- It keeps a pipe crawler's clear camera dome from hitting the ground when the nose drops off a step.
- Datum: x forward from the nose's face, y left, z up from the floor.
- Fixing: two M5 threads in the nose's face at y ±26, z 57.5.
- Camera on the axis y 0, z 46: neck flange 26 mm across and 4 long, barrel 49 mm across from x 18.5, dome tip at x 110. The camera goes in after this part.
- Two lamps, 13 mm across, at y ±20, z 72, must stay clear.
- The camera looks ahead and to all sides, so block little of its view.
- Load: 33 N upward at the tip, again and again, with no lasting bend.
- It has to fit a 120 mm pipe with its axis at z 42.
- Sewage and grit. 200 a year.

The tip has to lead the dome, which puts the load on a long lever, and the view allows only thin legs. A loop reaching 16 mm past the dome, on two legs 4.5 mm wide in 2.5 mm sheet, sees 33 N x 125 mm / 9.4 mm³ = 440 MPa. Annealed 304 yields at about half that. I use 420 stainless, laser-cut, bent while soft and then hardened to a spring temper.

It is one piece with one bend line across both legs, at 4 mm inside radius. The upright part arches over the neck with 0.5 mm round the flange and clears the lamps by 2.5 mm. Its legs stand outside the barrel.

The lying part is an open loop, so the camera sees through it. It widens to 66 mm ahead of the bend and droops 3.5°, which leaves its tip about 15 mm off the floor.

The part in CadQuery (millimetres):

```python
"""Guard. Here x runs forward from the crawler's middle, so the nose's face is at x 135; y and z are as in the brief."""

from math import sqrt
import cadquery as cq

SIDES = (-1, 1)
CLEAR = {1.6: 1.8, 2: 2.4, 2.5: 2.9, 3: 3.4, 4: 4.5, 5: 5.5}
NOSE_X = 135
HEAD_Z = 46
GUARD_SCREWS = [(s * 26, 57.5) for s in SIDES]
GUARD_T, GUARD_BEND_R, GUARD_Z, GUARD_DROOP, GUARD_TIP = 2.5, 4, 22, 3.5, 262
YOKE_R, YOKE_Z, YOKE_EAR_R, YOKE_BLEND, LEG_Y, LOOP_Y, JOG_X = (13.5, 22.5), 51.5, 5.5, 8, (25.5, 30), (29, 33), (155, 162)

BEND_X, BEND_Z = NOSE_X + GUARD_T + GUARD_BEND_R, GUARD_Z + GUARD_T + GUARD_BEND_R  # the bend's axis
LEG_MID, LEG_W = sum(LEG_Y) / 2, LEG_Y[1] - LEG_Y[0]


def guard_yoke():
    """The upright part, down to the bend, in (y, z)."""
    ear_y, ear_z = GUARD_SCREWS[1]
    ear_top = ear_z + YOKE_EAR_R
    chord = sqrt(YOKE_R[1] ** 2 - (YOKE_Z - HEAD_Z) ** 2)

    def front():
        return cq.Workplane("YZ", origin=(NOSE_X, 0, 0))

    bar = front().pushPoints([(0, (YOKE_Z + ear_z) / 2)]).rect(2 * LEG_Y[1], ear_z - YOKE_Z).extrude(GUARD_T)
    ears = front().pushPoints([(0, ear_z)]).slot2D(2 * (ear_y + YOKE_EAR_R), 2 * YOKE_EAR_R).extrude(GUARD_T)
    legs = (
        front()
        .pushPoints([(side * LEG_MID, (BEND_Z + ear_z) / 2) for side in SIDES])
        .rect(LEG_W, ear_z - BEND_Z)
        .extrude(GUARD_T)
    )
    return (
        front()
        .moveTo(-chord, YOKE_Z)
        .threePointArc((0, HEAD_Z + YOKE_R[1]), (chord, YOKE_Z))
        .close()
        .extrude(GUARD_T)
        .union(bar)
        .union(ears)
        .edges("|X")
        .edges(
            cq.selectors.BoxSelector(
                (NOSE_X - 1, 1 - ear_y, ear_top - 0.01),
                (NOSE_X + GUARD_T + 1, ear_y - 1, ear_top + 0.01),
            )
        )
        .fillet(YOKE_BLEND)
        .union(legs)
        .cut(front().pushPoints([(0, HEAD_Z)]).circle(YOKE_R[0]).extrude(GUARD_T))
        .cut(front().pushPoints(GUARD_SCREWS).circle(CLEAR[5] / 2).extrude(GUARD_T))
    )


def guard_bend():
    """The two legs' bends, about the bend's axis."""
    return (
        cq.Workplane("XY", origin=(BEND_X, 0, BEND_Z))
        .pushPoints([(-GUARD_BEND_R - GUARD_T / 2, side * LEG_MID) for side in SIDES])
        .rect(GUARD_T, LEG_W)
        .revolve(90 - GUARD_DROOP, (0, 0, 0), (0, -1, 0))
    )


def guard_loop():
    """The lying part, in (distance from the bend, y)."""
    centre = GUARD_TIP - LOOP_Y[1] - BEND_X
    jog = [x - BEND_X for x in JOG_X]
    lag = 2
    return (
        cq.Workplane("XY", origin=(BEND_X, 0, BEND_Z))
        .transformed(rotate=(0, GUARD_DROOP, 0))
        .workplane(offset=-GUARD_BEND_R - GUARD_T)
        .moveTo(0, LEG_Y[1])
        .lineTo(jog[0], LEG_Y[1])
        .lineTo(jog[1], LOOP_Y[1])
        .lineTo(centre, LOOP_Y[1])
        .threePointArc((centre + LOOP_Y[1], 0), (centre, -LOOP_Y[1]))
        .lineTo(jog[1], -LOOP_Y[1])
        .lineTo(jog[0], -LEG_Y[1])
        .lineTo(0, -LEG_Y[1])
        .lineTo(0, -LEG_Y[0])
        .lineTo(jog[0] + lag, -LEG_Y[0])
        .lineTo(jog[1] + lag, -LOOP_Y[0])
        .lineTo(centre, -LOOP_Y[0])
        .threePointArc((centre + LOOP_Y[0], 0), (centre, LOOP_Y[0]))
        .lineTo(jog[1] + lag, LOOP_Y[0])
        .lineTo(jog[0] + lag, LEG_Y[0])
        .lineTo(0, LEG_Y[0])
        .close()
        .extrude(GUARD_T)
    )


result = guard_yoke().union(guard_bend()).union(guard_loop())
```
